This link joins a robot's shoulder to its elbow, beside both joints. The datum is the shoulder axis in the robot's middle plane: y runs along the axis, z toward the elbow, x forward.

- The elbow axis is parallel, at z = 614.
- Both reducers' output faces lie at y = −76 and face −y. Shoulder: 110 mm across, nine M10 on an 84 mm circle. Elbow: 90 mm, nine M8 on 66 mm. The fixed hubs end at y = −70.
- On each circle one screw stands at +x, and a 5 mm pin 20° from it toward +z. A 50 × 2 mm O-ring seals each face inside the screws, and grease goes in through the middle.
- 4 mm gauge holes set each joint's zero: the turret's faces +x at y = −30, the elbow's points 10° back from +z at y = −56. The arm needs one in line with each.
- An M8 thread must push the arm off the shoulder's reducer, and then hold a cap over the screws there. An earth wire needs an M4 screw under the hose's guard.
- Stop sleeves, 40 mm across, stand from y = −70 to −86. The turret's is 116 mm from the shoulder axis, 166° forward of upright; meet it just past +155° and −90°. The elbow's is at (92, 20) from its axis; meet it just past +85° and −150°.
- A 32 mm hose passes at x = −35, y = −211, and needs a clamp and a guard near z = 287.
- Peak torque: 1,500 N m at the shoulder, 610 N m at the elbow.
- Little flex; oil mist; 3,000 a year.

Flex at this link is magnified at the tool, so I choose ductile iron, over twice as stiff as aluminium. Sand casting round a core gives a closed hollow section with 7 mm walls. Two windows in the outer face hold the core, and through them the casting is later bolted to the mill.

The waist is about 94 × 63 mm. With its rounded corners the modulus is near 38,000 mm³, so 1,500 N m gives about 40 MPa.

Each hub has a 20 mm web with a 4 mm deep pilot for the reducer. The joint faces lie at y = −72, which leaves 2 mm to the fixed hubs. Recesses of 124 and 90 mm take the screw heads from outside.

Four cast lugs meet the stop sleeves, two at each end. The shoulder's see 1,500 / 0.116 = 12.9 kN. A saddle, cast flat at y = −194 by a second core, carries the hose's clamp, with threads for the guard in its flanks. Both joints' faces are machined from one side, which keeps them parallel.

The part in build123d (millimetres):

```python
"""Lower arm. L is the shoulder's axis, and U the elbow's."""

import functools
import math
from bisect import bisect
from collections import namedtuple
from itertools import accumulate
from build123d import *

LOWER_ARM = 614  # L axis to U axis
DRAFT = 1.5  # on cast and moulded walls
STOCK = 3  # on cast faces that are machined
LEAD_IN, RING_LEAD_IN = 0.5, 2.5  # chamfer of seats, spigots and shaft ends; depth of the 30 degree one that a reducer's O-ring slides down
PITCH = {3: 0.5, 4: 0.7, 5: 0.8, 6: 1, 8: 1.25, 10: 1.5, 12: 1.75, 20: 2.5}
TAP_DRILL = {3: 2.5, 4: 3.3, 5: 4.2, 6: 5, 8: 6.8, 10: 8.5, 12: 10.2, 20: 17.5}
CLEARANCE = {3: 3.4, 4: 4.5, 5: 5.5, 6: 6.6, 8: 9, 10: 11}
PIN_D, PIN_L = 5, 14  # a pin clocks the arm on each reducer; its hole is half of PIN_L and 1 more deep
MARK_D, MARK_DEPTH = 4, 5  # each axis is at zero when a two-pin gauge enters the reamed holes on both sides of its joint
Reducer = namedtuple("Reducer", "od flange pilot length pcd screw carrier carrier_pcd carrier_screw bore gear_l")
MAIN_REDUCER = Reducer(170, 16, 140, 68, 156, 8, 110, 84, 10, 38, 62)  # L
ELBOW_REDUCER = Reducer(133, 14, 113, 62, 123, 5, 90, 66, 8, 30, 55)  # U
CARRIER_SCREWS = 9
CARRIER_PILOT = 4
PLUG_THREAD = 8
HOSE_D = 32
ORING_CORD = 2
CARRIER_RING = 50
RING_SEAT_H = 1.5
CLIP_REACH = 8
CLIP_WALL = 1.5
DRUM_R = 148
CARRIER_Y = -76
SHOULDER_R = 94
ARM_FACE, ARM_HUB_Y, ARM_TOP_Y, ARM_TOP_R, ARM_WALL = -72, -106, -104, 70, 7
ARM_RECESS, ARM_TOP_RECESS, ARM_WEB = 124, 90, 20  # the recesses for the screw heads, and what is left under them
ARM_ROWS = [(20, 78, 102, -82, 82, (4, 4), 0), (60, 81, 122, -73, 66, (4, 4), 0), (100, 89, 146, -73, 44, (4, 4), 0), (170, 103, 170, -78, 21, (3.5, 4.5), 0),
            (300, 115, 178, -81, 13, (3, 4.5), 0), (390, 115, 176, -79, 12, (3, 4.5), 0), (470, 106, 162, -71, 19, (3.5, 4.5), 0),
            (540, 90, 135, -63, 41, (4, 4), 0), (580, 82, 113, -59, 55, (4, 4), 0), (604, 78, 100, -57, 57, (4, 4), 0)]
ARM_WINDOWS = [(-12, 128, 46, 62), (-26, 500, 48, 84)]  # x, z, wide, long
ARM_LUGS = [(0, 36, 88, 134), (0, 132, -6, 38), (6, 28, LOWER_ARM - 112, LOWER_ARM - 64), (0, 108, LOWER_ARM - 26, LOWER_ARM + 8)]
JACK = (50, 260)  # the thread that pushes the arm off the L carrier, and holds the shoulder's cap: radius, angle
ARM_TOOLING = [(-20, 144), (-4, 144), (-26, 474), (-26, 492)]  # threads behind the windows that hold the casting on the mill
SADDLE = (-73, 3, 254, 320, 194)  # back, front, from and to in z, how far out
GUARD_SCREW_Y = -186
GUARD_SCREW_PITCH = 42
SADDLE_EARTH_X = -8  # the earth screw under the guard
WAYS = {"+X": (1, 0, 0), "-X": (-1, 0, 0), "+Y": (0, 1, 0), "-Y": (0, -1, 0), "+Z": (0, 0, 1), "-Z": (0, 0, -1)}
FLIP = Rot(180, 0, 0)


def at(x, y, z, out="+Z"):
    """A place on a face; its z points out of the metal."""
    return Location(Plane((x, y, z), {"+X": (0, 1, 0), "-X": (0, -1, 0)}.get(out, (1, 0, 0)), WAYS[out]))


def polar(r, angle):
    return r * math.cos(math.radians(angle)), r * math.sin(math.radians(angle))


def ring(place, pcd, count, first=0, step=None):
    return [place * Pos(*polar(pcd / 2, first + k * (step or 360 / count))) for k in range(count)]


Seat = namedtuple("Seat", "place d rise free mouth sealed", defaults=(0, 0, False))
BackFace = namedtuple("BackFace", "place d rise bore")
Flat = namedtuple("Flat", "place length width rise radius", defaults=(0,))
Holes = namedtuple("Holes", "places d depth kind rise fine spare", defaults=("drill", 0, 0, 0))


def pitch_of(holes):
    return holes.fine or PITCH[holes.d]


def drill_size(holes):
    if "tap" in holes.kind:
        return holes.d - holes.fine if holes.fine else TAP_DRILL[holes.d]
    return round(holes.d - 0.2, 1) if "ream" in holes.kind else holes.d


def drilled_depth(holes):
    return holes.depth + ((holes.spare or 3 * pitch_of(holes)) if holes.kind == "tap" else 1.5 * (holes.kind == "ream"))


def lead_in(seat):
    """How wide and how deep a seat's chamfer is."""
    return (RING_LEAD_IN * math.tan(math.radians(30)), RING_LEAD_IN) if seat.sealed else (LEAD_IN, LEAD_IN)


def cutter(feature):
    """What a feature takes away, standing on the origin."""
    if isinstance(feature, Flat):
        with BuildPart() as flat:
            with BuildSketch():
                RectangleRounded(feature.length, feature.width, feature.radius) if feature.radius else Rectangle(feature.length, feature.width)
            extrude(amount=feature.rise)
        return flat.part
    r = feature.d / 2
    if isinstance(feature, BackFace):
        return tube(0, feature.d, 0, feature.rise)
    if isinstance(feature, Seat):
        wide, deep = lead_in(feature)
        lead = [(r, feature.mouth - deep), (r + wide, feature.mouth), (r + wide, feature.rise)] if feature.mouth else [(r, feature.rise)]
        return revolved([(0, 0), (r, 0), *lead, (0, feature.rise)])
    core = drill_size(feature) / 2 if feature.kind in ("tap", "ream") else 0
    tip = [(0, -drilled_depth(feature)), (core, -drilled_depth(feature)), (core, -feature.depth)] if core else [(0, -feature.depth)]
    return revolved([*tip, (r, -feature.depth), (r, feature.rise), (0, feature.rise)])


def machine(features):
    """Cuts seats, flats and holes from the part that is being built."""
    for feature in features:
        tool = cutter(feature)
        add([place * tool for place in (feature.places if isinstance(feature, Holes) else [feature.place])], mode=Mode.SUBTRACT)


def revolved(points):
    """A solid about z from (radius, z) corners."""
    points = [p for k, p in enumerate(points) if p != points[k - 1]]
    with BuildPart() as solid:
        with BuildSketch(Plane.XZ):
            with BuildLine():
                Polyline(*points, close=True)
            make_face()
        revolve(axis=Axis.Z)
    return solid.part


def tube(bore, od, z0, z1):
    return revolved([(bore / 2, z0), (od / 2, z0), (od / 2, z1), (bore / 2, z1)])


def outline(circles, inset=0):
    """A face whose edge runs anticlockwise round (x, y, radius) circles; a negative radius makes a hollow."""
    circles = [(Vector(x, y), r - inset) for x, y, r in circles]
    runs = []
    for (a, ra), (b, rb) in zip(circles, circles[1:] + circles[:1]):
        out = (b - a).normalized().rotate(Axis.Z, -math.degrees(math.acos((ra - rb) / (b - a).length)))
        runs.append((a + out * ra, b + out * rb, out))
    edges = []
    for (start, end, out), (after, _, _) in zip(runs, runs[1:] + runs[:1]):
        edges += [Edge.make_line(start, end), Edge.make_tangent_arc(end, out.rotate(Axis.Z, 90), after)]
    return Face(Wire(edges))


def oblong(x0, x1, y0, y1, r):
    return [(x0 + r, y0 + r, r), (x1 - r, y0 + r, r), (x1 - r, y1 - r, r), (x0 + r, y1 - r, r)]


def drafted(face, front, back=0, edge=0, plane=Plane.XZ, draft=DRAFT):
    """A face on the parting, drawn out with draft along the plane's normal and against it, its far edges rounded."""
    with BuildPart() as block:
        for reach, side in ((front, plane * face), (back, -(plane * face))):
            if reach:
                add(Solid.extrude_taper(side, side.normal_at() * reach, draft))
        if edge:
            ends = block.faces().filter_by(plane).filter_by(lambda f: abs(plane.to_local_coords(f.center()).Z) > 1)
            fillet(ends.edges(), edge)
    return block.part


def ridged(solid, limits, plane=Plane.XZ):
    """A round solid whose flat ends get their draft: limits are from and to, both ways on the parting."""
    return solid & drafted(outline(oblong(*limits, 5)), DRUM_R + 2, DRUM_R + 2, plane=plane, draft=1)


def section(x, y0, y1, z0, z1, n, mid, slope):
    """The outline across X at x: y0 to y1 wide at height mid, z0 to z1 high. n: 2 an ellipse, 6 nearly square. Both halves lean in from mid by slope."""
    y, half, edges = (y0 + y1) / 2, (y1 - y0) / 2, []
    for high, power in zip((z1 - mid, z0 - mid), n):
        lean = min(slope * abs(high), 0.6 * half)
        turns = [k * math.pi / 400 for k in range(401)]
        rise = [abs(math.sin(t)) ** (2 / power) if 0 < k < 400 else 0 for k, t in enumerate(turns)]
        fine = [Vector(x, y + (half - lean * r) * math.copysign(abs(math.cos(t)) ** (2 / power), math.cos(t)), mid + high * r) for t, r in zip(turns, rise)]
        run = [0, *accumulate((b - a).length for a, b in zip(fine, fine[1:]))]
        spots = [(bisect(run, s := run[-1] * k / 12) - 1, s) for k in range(1, 12)]
        points = [fine[0], *(fine[i] + (fine[i + 1] - fine[i]) * ((s - run[i]) / (run[i + 1] - run[i])) for i, s in spots), fine[-1]]
        ways = [Vector(0, -lean, way * high).normalized() * (run[-1] / 12) for way in (1, -1)]
        edges.append(Edge.make_spline(points, ways, parameters=list(range(13)), scale=False))
    return Wire(edges)


def even(rows, count=16):
    """Rows at even steps, on curves that pass through the given ones and never overshoot them."""
    flat = [(*r[:5], *(r[5] if isinstance(r[5], tuple) else (r[5], r[5])), r[6]) for r in rows]
    steps = [math.hypot(b[0] - a[0], max(abs(v - u) for u, v in zip(a[1:5], b[1:5]))) for a, b in zip(flat, flat[1:])]
    rates = [[(v - u) / h for u, v in zip(a, b)] for a, b, h in zip(flat, flat[1:], steps)]
    slopes = [rates[0], *([2 * p * q / (p + q) if p * q > 0 else 0 for p, q in zip(a, b)] for a, b in zip(rates, rates[1:])), rates[-1]]
    out = []
    for i in range(count):
        s, k = i * sum(steps) / (count - 1), 0
        while k < len(steps) - 1 and s > steps[k]:
            s, k = s - steps[k], k + 1
        t, h = s / steps[k], steps[k]
        r = [(1 + 2 * t) * (1 - t) ** 2 * a + t * (1 - t) ** 2 * h * p + t * t * (3 - 2 * t) * b + t * t * (t - 1) * h * q for a, b, p, q in zip(flat[k], flat[k + 1], slopes[k], slopes[k + 1])]
        out.append((*r[:5], (r[5], r[6]), r[7]))
    return out


def body(rows, plane, wall=0):
    """A smooth solid along the plane's x through rows (x, y0, y1, z0, z1, fullness, parting); with wall, the room inside it."""
    rows = even([(x, y0 + wall, y1 - wall, z0 + wall, z1 - wall, n, mid) for x, y0, y1, z0, z1, n, mid in rows])
    return Solid.make_loft([plane * section(*row, math.tan(math.radians(1.4 * DRAFT))) for row in rows])


def pin_hole(place, d=PIN_D, depth=PIN_L / 2 + 1, slip=False, kind="ream"):
    """For a dowel: it is pressed into one piece, and slips into the other."""
    return Holes([place], d + 0.02 * slip, depth, kind)


def carrier_pin(carrier, reducer):
    return carrier * Rot(0, 0, 180 / CARRIER_SCREWS) * Pos(reducer.carrier_pcd / 2, 0)


def zero_marks(*places):
    return Holes(list(places), MARK_D, MARK_DEPTH, "jig ream")


def ring_recess(face):
    """For the O-ring that closes a reducer carrier's face inside its screws."""
    return Seat(face * Pos(0, 0, -RING_SEAT_H), CARRIER_RING + 2 * ORING_CORD, RING_SEAT_H)


ARM_ALONG = Plane((0, 0, 0), (0, 0, 1), (1, 0, 0))  # the rows run up z, across -y, and the parting is x = 0
ARM_FOOT, ARM_HEAD = at(0, CARRIER_Y - ARM_WEB, 0, "-Y"), at(0, CARRIER_Y - ARM_WEB, LOWER_ARM, "-Y")
GUARD_Z = (SADDLE[2] + SADDLE[3]) / 2
GUARD_HOLES = [at(x, GUARD_SCREW_Y, GUARD_Z + side * GUARD_SCREW_PITCH / 2, out) for x, out in ((SADDLE[0], "-X"), (SADDLE[1], "+X")) for side in (-1, 1)]
HOSE_X = (SADDLE[0] + SADDLE[1]) / 2
HOSE_CLIP, ARM_EARTH = [at(x, -SADDLE[4], GUARD_Z, "-Y") for x in (HOSE_X - HOSE_D / 2 - CLIP_WALL - CLIP_REACH, SADDLE_EARTH_X)]
ARM_JACK, U_MARK = ARM_FOOT * Pos(*polar(*JACK)), Rot(0, -10, 0)
ARM_RECESSES = [Seat(ARM_FOOT, ARM_RECESS, 30), Seat(ARM_HEAD, ARM_TOP_RECESS, 28)]
LOWER_ARM_CUTS = [
    Flat(at(0, ARM_FACE, 0, "+Y"), 2 * SHOULDER_R + 6, 2 * SHOULDER_R + 6, STOCK + 2),
    Flat(at(0, ARM_FACE, LOWER_ARM, "+Y"), 2 * ARM_TOP_R + 6, 2 * ARM_TOP_R + 6, STOCK + 2),
    Seat(at(0, CARRIER_Y, 0, "+Y"), MAIN_REDUCER.carrier, CARRIER_PILOT, 0, CARRIER_PILOT),
    Seat(at(0, CARRIER_Y, LOWER_ARM, "+Y"), ELBOW_REDUCER.carrier, CARRIER_PILOT, 0, CARRIER_PILOT),
    *[ring_recess(at(0, CARRIER_Y, z, "+Y")) for z in (0, LOWER_ARM)],
    *ARM_RECESSES,
    Holes(ring(ARM_FOOT, MAIN_REDUCER.carrier_pcd, CARRIER_SCREWS), CLEARANCE[MAIN_REDUCER.carrier_screw], ARM_WEB),
    Holes(ring(ARM_HEAD, ELBOW_REDUCER.carrier_pcd, CARRIER_SCREWS), CLEARANCE[ELBOW_REDUCER.carrier_screw], ARM_WEB),
    Holes([ARM_FOOT, ARM_HEAD], PLUG_THREAD, ARM_WEB, "tap through"),  # grease inlets of L and U
    Holes([ARM_JACK], PLUG_THREAD, ARM_WEB, "tap through"),
    *[pin_hole(carrier_pin(at(0, CARRIER_Y, z, "-Y"), reducer) * FLIP, slip=True) for z, reducer in ((0, MAIN_REDUCER), (LOWER_ARM, ELBOW_REDUCER))],
]
LOWER_ARM_DRILLING = [Holes([*GUARD_HOLES, HOSE_CLIP], 5, 10, "tap"), Holes([ARM_EARTH], 4, 10, "tap"), Holes([at(x, ARM_FACE - 16, z, "+Y") for x, z in ARM_TOOLING], 6, 30, "tap through")]
LOWER_ARM_MARKS = zero_marks(at(SHOULDER_R + 0.5, ARM_FACE - 14, 0, "+X"), Pos(0, 0, LOWER_ARM) * U_MARK * at(0, ARM_FACE - 14, ARM_TOP_R + 0.5))


def arm_hub(r, outer):
    """A hub of the lower arm along -y; its outer face is crowned."""
    hub = at(0, 0, 0, "-Y") * revolved([(0, -ARM_FACE - 6), (r, -ARM_FACE - 6), (r, -outer - 8), (r - 2, -outer - 3), (r - 8, -outer), (0, -outer + 9)])
    return ridged(hub, (2 * outer, ARM_FACE + STOCK + 0.7, -2 * r, 2 * r), Plane.YZ)


@functools.cache
def lower_arm_outside():
    with BuildPart() as arm:
        add(body(ARM_ROWS, ARM_ALONG))
        add(arm_hub(SHOULDER_R, ARM_HUB_Y))
        add(Pos(0, 0, LOWER_ARM) * arm_hub(ARM_TOP_R, ARM_TOP_Y))
        add(drafted(outline(oblong(-SADDLE[4] - STOCK - 1, -SADDLE[4] + 52, *SADDLE[2:4], 6)), SADDLE[1], -SADDLE[0], 0, Plane.YZ))  # seat of the hose and its guard
        split(bisect_by=Plane.XZ.offset(SADDLE[4]), keep=Keep.BOTTOM)  # a core forms its face without draft
        for front, back, z0, z1 in ARM_LUGS:
            add(drafted(outline(oblong(ARM_FACE - 29, ARM_FACE - 0.2, z0, z1, 4)), front, back, 0, Plane.YZ, 1))
    return arm.part


@functools.cache
def lower_arm_room():
    with BuildPart() as room:
        add(body(ARM_ROWS[2:-2], ARM_ALONG, ARM_WALL))
        with BuildSketch(Plane.XZ.offset(ARM_ROWS[3][1] + 20)):
            for x, z, wide, long in ARM_WINDOWS:
                with Locations((x, z)):
                    SlotOverall(long, wide, rotation=90)
        extrude(amount=60)
    return room.part


with BuildPart() as arm:
    add(lower_arm_outside())
    add(lower_arm_room(), mode=Mode.SUBTRACT)
    machine([*LOWER_ARM_CUTS, *LOWER_ARM_DRILLING, LOWER_ARM_MARKS])

result = arm.part
```
